This is the palm-side handle and front head of one-hand pruning shears, 100,000 a year. Datum: pivot axis in the shear plane; y toward the jaws, z toward the nut.

- Carries a 3 mm hook plate (z 0 to 3) with countersunk 6 mm holes at (-21, 7.5) and (-10, -6.5).
- Takes a 6.45 mm bolt pilot, an M6 nut seated at z 7.5, and a loose trim ring, 20 mm across and 2.4 mm thick.
- Guides a thumb slide with a 7.4 mm channel. Its 3 mm pin locks at (14, -13.5) and retracts 5 mm, 16 degrees off -y toward +x. A 3 mm detent ball and its spring sit 11 mm behind the locked pin.
- Seats a spring, 11 mm across, at (10.5, -48), pushing along +x.
- Stops the other arm's shoulder, (0, -32) to (-2, -14.5) when shut, after 2 degrees of closing. Stops the blade's heel flank, (9.9, -9.9) to (15, -11.4), after 35 degrees of opening.
- Holds a soft palm grip.
- Withstands 300 N, 95 mm from the pivot.

So many seats on one handle call for a casting. I use A380 aluminium, pressure die cast, with 2 degrees of draft outside. The handle's pockets and the spring peg all face the other handle, so one slide draws them.

The head is cut back to z 3 for the hook, and a finger runs on behind the hook to support it. Two cast studs, 5.8 mm thick, are riveted out to fill the 6 mm holes and end 0.3 mm below the shear face. The nut gets its own metal boss, 9.4 mm across at its root, so the trim ring carries nothing.

A 7 mm web guides the thumb slide. Its slot is 3.3 mm wide for the 3 mm pin. The back of the head is cleared for the swinging blade, and the spur left standing carries both stops.

Only the 6.5 mm pivot bore and the 3.1 mm detent hole are machined. Under the palm, a grooved rib and a tang with two holes key the soft grip.

The model, in FreeCAD:

```python
"""Hook arm."""

import FreeCAD as App
import Part
from FreeCAD import Vector
from math import atan, cos, radians, sin, tan

HALF = 8.5  # faces of the arms
STEEL = 3  # blade below, hook above
RELIEF = 0.3  # each arm clears the other's steel
TANG_HALF = 3.5
WEB_HALF = 3.5
LEDGE = 4.8  # step along the back of the finger
BREAK = 0.7
DRAFT, CORE_DRAFT, WALL = 2, 4, 3
FINGER_START, FINGER_L, FINGER_DROP = 11, 32, 2.5
KEY_D = 3
GROOVE_W = 1.2
GROOVE_FLOOR = 2.3
OPENING, OVERTRAVEL = 35, 2  # degrees each way from the locked pose
PILOT_BORE = 6.5
COLLAR_D, RIM = 20, 14.5
COLLAR_T = 2.4
NUT_SINK = 1
NUT_BOSS_D = 9.4
REAR_RIM = 14
COLLAR_SEAT, NUT_SEAT = HALF - COLLAR_T, HALF - NUT_SINK
HOOK_STUDS, HOOK_STUD_D = [(-21, 7.5), (-10, -6.5)], 6
COUNTERSINK, SEAT_PLAY = 0.7, 0.35
UP = Vector(0, 0, 1)
LOCK = App.Placement(Vector(14, -13.5, 0), App.Rotation(UP, 16))
OUTWARD = LOCK.Rotation.multVec(Vector(1, 0, 0))
PIN_D = 3
TRAVEL = 5
WEB_EDGE = 4
SEAT_WALL = -5.8
PIN_SLOT = 3.3
WINDOW_AT, WINDOW_L, WINDOW_W = (-4, -17.5), 6.5, 2.5
DETENT_Y = -11
DETENT_FLOOR = -4.5
DETENT_HOLE = 3.1
SPRING_Y = -48
SPRING_RIGHT = 10.5
INWARD = App.Rotation(Vector(0, 1, 0), Vector(0, 0, -1), Vector(-1, 0, 0))  # z toward the handle's inner side
SPRING_SEAT = App.Placement(Vector(SPRING_RIGHT, SPRING_Y, 0), INWARD)
POCKET_HALF, BOSS_D, PEG_D, PEG_L, PEG_CORE = 5.3, 8, 6.6, 5, 3.4  # the spring's end turns wedge on the pegs
HOOK_POCKETS = [((18, -39.5), (11, -54.5)), ((11, -58), (14.5, -76)), ((15, -79), (16, -96))]


def on_lock(x, y):
    spot = LOCK.multVec(Vector(x, y, 0))
    return spot.x, spot.y


def polar(radius, angle):
    return radius * cos(radians(angle)), radius * sin(radians(angle))


def turned(points, angle):
    turn = App.Rotation(UP, angle)
    spots = [turn.multVec(Vector(*p)) for p in points]
    return [(p.x, p.y) for p in spots]


def outside(points, gap):
    """The run that lies gap outside this one."""
    spots = [Vector(*p[:2], 0) for p in points]
    ways = [(b - a).normalize() for a, b in zip(spots[:1] + spots, spots[1:] + spots[-1:])]
    return [(p.x + w.y * gap, p.y - w.x * gap) for p, w in zip(spots, ways)]


def corners(*points):
    return [[p] for p in points]


THROAT = [(6.5, 11.5), (2, 12), (-3, 11), (-8.5, 9.5, 0.5), (-13, 10.5, 0.5), (-17, 13, 0.5), (-24, 23.5, 0.5), (-28.5, 33, 0.5), (-30.5, 40)]
HOOK_SEAM = [(18.5, -105.5), (18.5, -88), (17, -73), (15, -59.5), (17, -50), (21, -45)]
HOOK_HORN, HORN_GATE = [(27.5, -42), (27.5, -40.3)], 8  # its end is trimmed flat over the gate's height
HOOK_ARM = [
    [(-34, 40), (-33.5, 26.5), (-30, 9), (-23.5, -4.5), (-16.5, -14), (-4.5, -26.5)], [(1, -31), (3.5, -33.5)],  # back
    [(4.5, -36.5), (6, -44), (6.5, -54, 1.4)], [(5.5, -66.5, 1.2), (8, -77), (11.5, -92)],  # inner side
    [(13.5, -108)], [(16.5, -107.5), (18, -107)], HOOK_SEAM,
    *corners(*HOOK_HORN, on_lock(WEB_EDGE, -27.5)),  # web
    [on_lock(WEB_EDGE, 12), polar(RIM, 14), polar(RIM, 30), (10, 10)], THROAT[:-1], [THROAT[-1], (-32.3, 42.3)]]  # head and finger
FLANK = [[(-18, -13), (-18, -8), (-20.5, -1), (-26, 12), (-30, 27)], *corners((-31.5, 41), (-31.5, 46), (-40, 46), (-40, -13))]
LOCK_SEAT = [[polar(RIM + 0.05, a) for a in (5, -15, -37)],
             *corners(polar(RIM + 0.05, -58), on_lock(SEAT_WALL, -20), on_lock(10, -31.5), on_lock(10, 15))]
HOOK_RIB = [*corners((23, -42), (12, -52), (15, -102), (13.2, -108.5, 0.3), (13.2, -127.5, 0.3), (17.5, -131)),
            [(20.5, -131), (22, -115), (22.8, -95), (20.5, -77), (17.5, -60), (19.3, -52)], [(24.3, -45.7)]]  # bare along the tang's inner side
HOOK_GROOVE = [outside(HOOK_SEAM, GROOVE_W)[:-1], *corners(outside(HOOK_SEAM, GROOVE_W)[-1], (19, -43), (10, -50), (10, -103))]
HOOK_KEYS = [(17.7, -113), (17.3, -122)]
HOOK_NECK_CORE = [(2.5, -25), (7, -35.5), (11, -35.5), (7.5, -25)]
CLOSED_STOP = [(0, -32), (-2, -14.5)]
HOOK_HEEL = [(-21.5, -3), (-18.5, -7.5), (-12, -14), (-5, -12.5), (4, -11), (10.5, -5), (11, 3), (9, 8)]
HOOK_SEAT = [outside(HOOK_HEEL, SEAT_PLAY)[:-1], *corners(outside(HOOK_HEEL, SEAT_PLAY)[-1], (8, 16), (-28, 50), (-40, 50), (-40, -3.2))]
TOOTH = [polar(REAR_RIM, -45), on_lock(PIN_D / 2 + 0.05, 1.7), on_lock(PIN_D / 2 + 0.05, -1.3)]  # flank, root and tip
TOOTH_CLEAR = 0.5
STOP_FACE = [Vector(*TOOTH[0]) * (1 - share) + Vector(*TOOTH[1]) * share for share in (0.25, 0.88)]  # on the straight of the flank
OPEN_STOP = turned([*STOP_FACE, Vector(*TOOTH[2]) - OUTWARD * TOOTH_CLEAR], -OPENING)
HEAD_RELIEF = corners(*turned(CLOSED_STOP, OVERTRAVEL), *OPEN_STOP, (4.3, -22.3), on_lock(-4, -7.5), on_lock(12, -7.5), (22, 52), (-42, 52), (-42, -32))


def contour(runs, z=0, inset=0, share=0):
    """The outline at height z, drawn in by inset and by a share of each point's chamfer."""
    ring = [p for run in runs for p in run]
    flat, moved, edges = [Vector(*p[:2], z) for p in ring], [], []
    for given, a, p, b in zip(ring, flat[-1:] + flat, flat, flat[1:] + flat):
        m, n = (p - a).normalize(), (b - p).normalize()
        moved.append(p + UP.cross(m + n) * ((inset + share * (*given, BREAK)[2]) / (1 + m.dot(n))))
    start = 0
    for run in runs:
        end = start + len(run)
        plan = (flat + flat[:1])[start:end + 1]
        points = (moved + moved[:1])[start:end + 1]
        if len(run) > 1:
            chords = [0.0]
            for a, b in zip(plan, plan[1:]):
                chords.append(chords[-1] + (b - a).Length)
            curve = Part.BSplineCurve()
            curve.interpolate(Points=points, Parameters=chords)
            edges.append(curve.toShape())
        else:
            edges.append(Part.makeLine(*points))
        start = end
    return Part.Wire(edges)


def rounded(centres, z, radius):
    """The outline at height z that runs this radius outside a convex ring of corner centres."""
    spots = [Vector(*p) + UP * z for p in centres]
    edges = []
    for a, p, b in zip(spots[-1:] + spots, spots, spots[1:] + spots):
        m, n = (p - a).normalize(), (b - p).normalize()
        side = n.cross(UP) * radius
        edges.append(Part.Arc(p + m.cross(UP) * radius, p + (m - n).normalize() * radius, p + side).toShape())
        edges.append(Part.makeLine(p + side, b + side))
    return Part.Wire(edges)


def eased(solid, way, radius):
    """The solid with a fillet around the face that lies farthest this way."""
    end = max(solid.Faces, key=lambda face: face.CenterOfMass.dot(way))
    return solid.makeFillet(radius, end.Edges)


def lean(height, angle=DRAFT):
    return abs(height) * tan(radians(angle))


def casting(runs, half):
    """A body drafted both ways from the middle plane, with chamfered edges."""
    levels = [(-half, 1), (BREAK - half, 0), (0, 0), (half - BREAK, 0), (half, 1)]
    return Part.makeLoft([contour(runs, z, lean(z), share) for z, share in levels], True, True)


def recess(runs, floor, way):
    """The drafted room from a floor out through the front (way 1) or the back (way -1)."""
    return Part.makeLoft([contour(runs, z, -lean(z - floor)) for z in (floor, way * (HALF + 1))], True, True)


def stud(diameter, start, end, draft=CORE_DRAFT):
    """A drafted pin along z that has this diameter at start and narrows toward end."""
    tip = diameter / 2 - lean(end - start, draft)
    return Part.makeCone(diameter / 2, tip, abs(end - start), Vector(0, 0, start), Vector(0, 0, end - start))


def seat_stud(diameter, start, end, draft):
    """A stud that stands on the spring's seat."""
    pin = stud(diameter, start, end, draft)
    pin.Placement = SPRING_SEAT
    return pin


def rivet(diameter):
    """A stud that fills its countersunk hole and ends under the shear face."""
    radius = diameter / 2
    profile = [(0, RELIEF), (radius + COUNTERSINK - RELIEF, RELIEF), (radius, COUNTERSINK), (radius, STEEL), (0, STEEL), (0, RELIEF)]
    return Part.Face(Part.makePolygon([Vector(x, 0, z) for x, z in profile])).revolve(Vector(), UP, 360)


def arm_blank():
    """The arm before its recesses: the body, and the grooved rib and pierced tang that key the grip."""
    blank = casting(HOOK_RIB, TANG_HALF)
    for way in (1, -1):
        blank = blank.cut(recess(HOOK_GROOVE, way * GROOVE_FLOOR, way))
    for x, y in HOOK_KEYS:
        for way in (1, -1):
            blank = blank.cut(stud(KEY_D, way * (TANG_HALF + 0.1), 0).translated(Vector(x, y, 0)))
    horn_end = HOOK_HORN[0][0] - lean(HORN_GATE / 2)
    return blank.fuse(casting(HOOK_ARM, HALF)).cut(Part.makeBox(10, 400, 40, Vector(horn_end, -200, -20)))


def pocket(start, end):
    """A pocket in the handle's inner side, drafted along x."""
    deepest = max(start[0], end[0]) + 0.5
    length, depth = start[1] - end[1], 16
    grown = lean(depth, CORE_DRAFT)
    x, y = length / 2 - 2, POCKET_HALF - 2
    centres = [(-x, -y), (x, -y), (x, y), (-x, y)]
    core = Part.makeLoft([rounded(centres, 0, 2), rounded(centres, depth, 2 + grown)], True, True)
    core.Placement = App.Placement(Vector(deepest, (start[1] + end[1]) / 2, 0), INWARD)
    floor = Part.makeBox(60, 20, 60, Vector(-30, 0, -30))
    floor.Placement = App.Placement(Vector(*start), App.Rotation(Vector(1, 0, 0), Vector(*end) - Vector(*start)))
    return eased(core.cut(floor), Vector(1, 0, 0), 0.8)


def handle_cores(pockets):
    """The handle's pockets, less the boss for the spring."""
    boss_l = pockets[0][0][0] + 1 - SPRING_RIGHT
    boss = seat_stud(BOSS_D + 2 * lean(boss_l, 3), -boss_l, 0, 3)
    first = pocket(*pockets[0]).cut(boss)
    boss_root = max((e for e in first.Edges if isinstance(e.Curve, Part.Ellipse)), key=lambda e: e.Length)
    return [first.makeFillet(0.5, [boss_root])] + [pocket(*ends) for ends in pockets[1:]]


def spring_peg():
    return eased(seat_stud(PEG_D, 0, PEG_L, DRAFT), Vector(-1, 0, 0), 0.7)


def neck_core(points):
    """A pocket in the back of the arm's neck, down to an even wall."""
    centres = [v.Point for v in contour(corners(*points), 0, 1.2).OrderedVertexes]
    sections = [rounded(centres, HALF - WALL - depth, 1.2 + lean(depth, 3)) for depth in (0, 2 * HALF)]
    return eased(Part.makeLoft(sections, True, True), UP, 0.8)


def lock_slot(x, y, z, length, width, depth, draft):
    """A slot along the lock's travel that widens from z over its depth."""
    reach = (length - width) / 2
    centres = [(x, y - reach), (x, y + reach)]
    sections = [rounded(centres, z, width / 2), rounded(centres, z + depth, width / 2 + lean(depth, draft))]
    slot = Part.makeLoft(sections, True, True)
    slot.Placement = LOCK
    return slot


arm = arm_blank().cut(recess(HEAD_RELIEF, RELIEF, -1)).cut(recess(HOOK_SEAT, STEEL, -1))
for way in (1, -1):
    arm = arm.cut(recess(LOCK_SEAT, way * WEB_HALF, way))
arm = arm.cut(Part.makeLoft([contour(FLANK, LEDGE, 1.2), contour(FLANK, HALF + 0.5, -0.2)], True, True))

# the finger thins toward its tip
root = Vector(0, FINGER_START, HALF + 0.1)
tip = root + Vector(0, FINGER_L, -FINGER_DROP)
bend = (FINGER_L ** 2 + FINGER_DROP ** 2) / (2 * FINGER_DROP)
half_turn = atan(FINGER_DROP / FINGER_L)
middle = root + Vector(0, bend * sin(half_turn), bend * (cos(half_turn) - 1))
sides = Part.makePolygon([tip, root + Vector(0, FINGER_L, 1), root + UP, root])
slope = Part.Face(Part.Wire([Part.Arc(root, middle, tip).toShape(), *sides.Edges])).extrude(Vector(-40, 0, 0))
arm = arm.cut(slope)

for core in handle_cores(HOOK_POCKETS):
    arm = arm.cut(core)
arm = arm.cut(neck_core(HOOK_NECK_CORE)).fuse(spring_peg())
arm = arm.cut(seat_stud(PEG_CORE, PEG_L + 0.5, -3.5, 3))  # keeps peg and boss to an even wall
for x, y in HOOK_STUDS:
    arm = arm.fuse(rivet(HOOK_STUD_D).translated(Vector(x, y, 0)))

arm = arm.cut(stud(COLLAR_D + 0.5, COLLAR_SEAT, HALF, -CORE_DRAFT))
arm = arm.fuse(stud(NUT_BOSS_D, COLLAR_SEAT, NUT_SEAT))  # the nut bears on this boss

# the lock pin bears on its inner side
arm = arm.cut(lock_slot(0.1, -TRAVEL / 2, RELIEF, TRAVEL + PIN_SLOT - 0.1, PIN_SLOT, WEB_HALF, DRAFT))
for way in (1, -1):
    arm = arm.cut(lock_slot(*WINDOW_AT, 0, WINDOW_L, WINDOW_W, way * WEB_HALF, CORE_DRAFT))

# for the bolt's pilot and the detent
arm = arm.cut(Part.makeCylinder(PILOT_BORE / 2, 2 * (HALF + 1), Vector(0, 0, -HALF - 1)))
mouth, drill = WEB_EDGE + 1, DETENT_HOLE / 2
point = DETENT_FLOOR - lean(drill, 31)
profile = [(point, 0), (mouth, 0), (mouth, drill), (DETENT_FLOOR, drill), (point, 0)]
detent = Part.Face(Part.makePolygon([Vector(x, DETENT_Y + y, 0) for x, y in profile]))
detent = detent.revolve(Vector(0, DETENT_Y, 0), Vector(1, 0, 0), 360)
detent.Placement = LOCK
result = arm.cut(detent).removeSplitter()
Part.show(result)
```
